This wall closes the front of a microplate sealer's track, below a deck that rises 35 mm, and helps to keep the track's end blocks upright. In mm from the track's middle and up from the bench, it stands at 5 up on a ledge 3 wide, against a base with M3 threads at ±152.4 and ±228.6, 8.5 up, and against end blocks that reach to ±276, with M3 threads at ±264.5, 62.5 up; the height screw thrusts on one block with 58 N, half of which comes to this wall. A moving plate passes 1 mm behind its inner face, the deck's underside comes down to 95, and an apron on the deck hangs 22.5 in front of the ledge's edge, with its lower edge at 47 to 82; it is wiped with 70% ethanol, and 80 are needed a year.

With a moving plate 1 mm behind it, the wall must be flat and have nothing on its inner face. It is a plain sheet of 6061 aluminium, 552 x 87.5 x 3 mm, laser-cut and anodised. At 3 mm it fills the ledge and ends flush with the base.

The top edge is at 92.5 mm. That leaves 2.5 mm below the deck at its lowest. With the deck fully raised, the apron's edge is at 82 mm and still overlaps the wall by 10.5 mm, so from the front no gap shows at any height.

Six holes of 3.4 mm take M3 screws from outside, where their heads, 3 mm high, clear the apron. Four hold the wall to the base. The two at 62.5 mm tie in the end blocks well above their feet, where they resist tipping. Even the whole thrust of 58 N would press on one hole with only 58 / (3 x 3) = 6 MPa, which is little for this alloy.

CAD program (build123d, mm):

```python
"""Front wall. x runs from the track's middle, z up from the bench, and y forward from the wall's inner face, 47 mm in front of the track's middle."""

from build123d import *

UP = (0, 0, 1)
FRONT = (0, 1, 0)
REAR = (0, -1, 0)
RIGHT = (1, 0, 0)
LEFT = (-1, 0, 0)
BELOW = (Align.CENTER, Align.CENTER, Align.MAX)
CUT = Mode.SUBTRACT


def grid(us, vs):
    return [(u, v) for u in us for v in vs]


def pair(half, middle=0):
    return middle - half, middle + half


CLEAR = {2.5: 2.9, 3: 3.4, 3.5: 3.9, 4: 4.5, 5: 5.5, 6: 6.6}
LIP = 5
WALL_T = 3
WALL_X = 276
WALL_TOP = 92.5
END_HOLES, FOOT_HOLES = grid(pair(264.5), [62.5]), grid((-228.6, -152.4, 152.4, 228.6), [8.5])


def at(point, way=UP, x=None):
    """A place whose z points along way."""
    return Plane(point, x_dir=x or (FRONT if way in (LEFT, RIGHT) else RIGHT), z_dir=way).location


def on_y(y, points, about=(0, 0)):
    return [(x + about[0], y, z + about[1]) for x, z in points]


def block(xs, ys, zs, mode=Mode.ADD):
    with Locations((min(xs), min(ys), min(zs))):
        Box(abs(xs[1] - xs[0]), abs(ys[1] - ys[0]), abs(zs[1] - zs[0]), align=Align.MIN, mode=mode)


def drill(points, way, d, depth, sink=0):
    """Holes into a face that looks along way."""
    with Locations(*[at(p, way) for p in points]):
        Cylinder(d / 2, depth, align=BELOW, mode=CUT)
        if sink:
            Cone(d / 2, sink / 2, (sink - d) / 2, align=BELOW, mode=CUT)


with BuildPart() as wall:
    block(pair(WALL_X), (0, WALL_T), (LIP, WALL_TOP))
    drill(on_y(0, END_HOLES + FOOT_HOLES), REAR, CLEAR[3], WALL_T)

result = wall.part
```
